A rope cutter for underwater work needs a hold at its rear end, which a robot hand can take from several sides.

- The cutter's body is a stainless box tube, 70 mm wide and 50 high. The hold is fixed on its top face; the last 115 mm are free for it.
- Hand: two parallel fingers that open 99 mm. Each is 52 mm wide and 51 mm deep at its root, and one must pass through the hold.
- Load: the tool weighs about 24 kg, and its centre lies 505 mm ahead of the tube's end. The hand may take it by the far end and lift it flat.
- Sea water. The pilot finds it by camera.
- Two a year.

The hold is a flat loop on a stem. The stem is as wide as the tube, 70 mm, and lies on it for 115 mm, where it is welded.

The head is 160 mm wide. Its window is about 145 by 110 mm, so a finger passes with room for a clumsy approach. Bars 25 mm wide run along both sides and the far end, well within the 99 mm opening. A point stands into the window from the far bar.

Lifting flat by the far end is the worst case. The two side bars then carry about 235 N × 0.71 m = 167 N m on two sections of 25 × 12 mm: 139 MPa. Stainless steel 316 yields at about 205, so 12 mm plate is enough, and it welds to the stainless body.

The laser cuts outline and window together. Edges are broken on the mill, and orange-yellow paint makes it stand out on camera.

CAD program (FreeCAD, mm):

```python
"""Cutter grip. It lies on the tube's top face, z = 0, and the tube ends at x = 115."""

import FreeCAD as App
import Part
from FreeCAD import Vector
from math import sin, tan

PLATE = 12


def outline(*points, radius):
    """The face of a polygon whose corners (x, y) or (x, y, radius) are rounded."""
    corners = []
    for k, point in enumerate(points):
        here, r = Vector(point[0], point[1], 0), point[2] if len(point) > 2 else radius
        back, on = ((Vector(p[0], p[1], 0) - here).normalize() for p in (points[k - 1], points[(k + 1) % len(points)]))
        half = back.getAngle(on) / 2
        inward = (back + on).normalize()
        start = here + back * (r / tan(half))
        middle = here + inward * (r / sin(half) - r)
        end = here + on * (r / tan(half))
        corners.append((start, middle, end))

    edges = []
    for corner, following in zip(corners, corners[1:] + corners[:1]):
        edges.append(Part.Arc(*corner).toShape())
        edges.append(Part.LineSegment(corner[2], following[0]).toShape())
    return Part.Face(Part.Wire(edges))


grip = outline((0, -35), (135, -35), (175, -80), (345, -80, 30), (345, 80, 30), (160, 80), (125, 35), (0, 35), radius=10)
window = outline((175, -30), (195, -55), (320, -55), (320, -15), (295, 0), (320, 15), (320, 55), (175, 55), radius=8)

result = grip.extrude(Vector(0, 0, PLATE)).cut(window.extrude(Vector(0, 0, PLATE)))
Part.show(result)
```
